At the right end of a rack unit's front, two screws hold a replaceable module, and something must hide them yet come off by hand with a blade, without touching the module. The space runs from the module's end at x 201 mm to the unit's side at 215.9, ±21.85 mm about mid height, and 8 mm from the face back to a 1.2 mm steel wall. That wall has two slots, 5 wide and 3 high, at x 207.5 and ±13.5 from mid height. The module's lug enters from the left along the wall: 20 mm high, reaching x 212 and standing up to 5.5 mm off the wall. Some 4,000 a year are needed, and each must survive repeated removal.

Removal by blade rules out screws, so the cap snaps into the wall's two slots. It is moulded in flame-retardant PC-ABS, with a 2 mm face and a drafted rim.

It begins at x 202, which leaves a 1 mm seam for the blade. The left rim is cut away over 24.2 mm, so the 20 mm lug passes, and the face clears the lug's ribs by 0.5 mm.

The two arms are 4.8 mm wide and 1.2 mm thick, and hook 0.4 mm behind the steel. From root to barb they are 7.7 mm long, so the strain is 1.5 × 0.4 × 1.2 ÷ 7.7² = 1.2%, which bears repeated use only if the roots are rounded. In sharp corners the strain would be a multiple of this and cracks could start, so each root has a radius of 0.6 mm, half the arm's thickness, on both sides. The barbs slope both ways: gently for pushing in, at 45° for pulling out. The radii stiffen the arms by about 7%, and I estimate 15 N to lift the cap, to be tested. In the mould, a slide enters through the cut in the rim to form the barbs.

The part in CadQuery (millimetres):

```python
"""End cap. It hides the module's screws, and snaps into the front wall by two arms, whose barbs slope both ways."""

import cadquery as cq

W = 431.8
H = 43.7
MID = H / 2
T = 1.2
FRONT = 8  # depth of the front mouldings; the steel begins behind them
WALL, DRAFT, PIN_DRAFT = 2, 1, 0.5
SEAMS, SEAM_GAPS = (47, 201.5), (0.4, 1)  # the wide one takes a blade, to lift the end cap
CORNER_R, SEAM_R, EDGE_R = 2.4, 0.8, 0.6
PLAY = 0.2  # of the arms in their slots, half of it a side
MOAT_Z = -1.5
SLOT, PEG_Z = (5, 3), -11  # slots in the front wall; the arms end 0.5 beyond PEG_Z
MODULE_SCREW_X = 207.5
CAP_SLOTS = [(MODULE_SCREW_X, s * 13.5) for s in (-1, 1)]
ARM_T, BARB, BARB_Z = 1.2, 0.4, -9.7  # the end cap's snap arms let go at about 15 N
ROOT_R = 0.6  # where the arms meet the face, against cracks
ARM_V = CAP_SLOTS[1][1] - SLOT[1] / 2 + PLAY / 2
FIN_Z = -14
CAP_SPAN = (SEAMS[1] + SEAM_GAPS[1] / 2, W / 2, SEAM_R, CORNER_R)


def front_body(left, right, left_r, right_r):
    """The solid outside of one length of the front."""
    outline = (
        cq.Sketch()
        .rect(right - left, H)
        .vertices("<X")
        .fillet(left_r)
        .reset()
        .vertices(">X")
        .fillet(right_r)
        .reset()
    )
    return (
        cq.Workplane("XY", origin=((left + right) / 2, 0, -FRONT))
        .placeSketch(outline)
        .extrude(FRONT, taper=DRAFT)
        .faces(">Z")
        .edges()
        .chamfer(EDGE_R / 2)
    )


def front_shell(span):
    """That body cored out."""
    left, right = span[:2]
    outline = (
        cq.Sketch()
        .rect(right - left - 2 * WALL + 0.4, H - 2 * WALL + 0.4)
        .vertices()
        .fillet(1)
        .reset()
    )
    core = (
        cq.Workplane("XY", origin=((left + right) / 2, 0, -FRONT))
        .placeSketch(outline)
        .extrude(FRONT - WALL, taper=DRAFT)
    )
    return front_body(*span).cut(core)


crest, half = ARM_V - PLAY / 2 - BARB, (SLOT[0] - PLAY) / 2
foot, sag = 0.01 - WALL, ROOT_R * (1 - 0.5**0.5)  # the root's arcs run 0.01 into the face, to fuse with it
back = ARM_V + ARM_T - 0.02  # the arm's sloping outside, where its arc begins
arm_block = (
    cq.Workplane(cq.Plane((MODULE_SCREW_X, MID / 2, MOAT_Z), (1, 0, 0), (0, 0, -1)))
    .rect(2 * half, MID)
    .extrude(MOAT_Z - FIN_Z, taper=PIN_DRAFT)
)
arm = (
    cq.Workplane("YZ", origin=(MODULE_SCREW_X, 0, 0))
    .moveTo(ARM_V - ROOT_R, MOAT_Z)
    .lineTo(ARM_V - ROOT_R, foot)
    .threePointArc((ARM_V - sag, foot - sag), (ARM_V, foot - ROOT_R))
    .lineTo(ARM_V, -FRONT - T)
    .lineTo(crest, BARB_Z)
    .lineTo(ARM_V + 0.1, PEG_Z - 0.5)
    .lineTo(ARM_V + 1, PEG_Z - 0.5)
    .lineTo(back, foot - ROOT_R)
    .threePointArc((back + sag, foot - sag), (back + ROOT_R, foot))
    .lineTo(back + ROOT_R, MOAT_Z)
    .close()
    .extrude(half, both=True)
    .intersect(arm_block)
)

# for the module's ear
ear = cq.Workplane("XY", origin=(CAP_SPAN[0], 0, -FRONT)).box(
    2 * WALL + 1, 2 * ARM_V, FRONT - WALL, centered=(True, True, False)
)
cap = front_shell(CAP_SPAN).cut(ear).union(arm).union(arm.mirror("XZ"))

result = cap
```
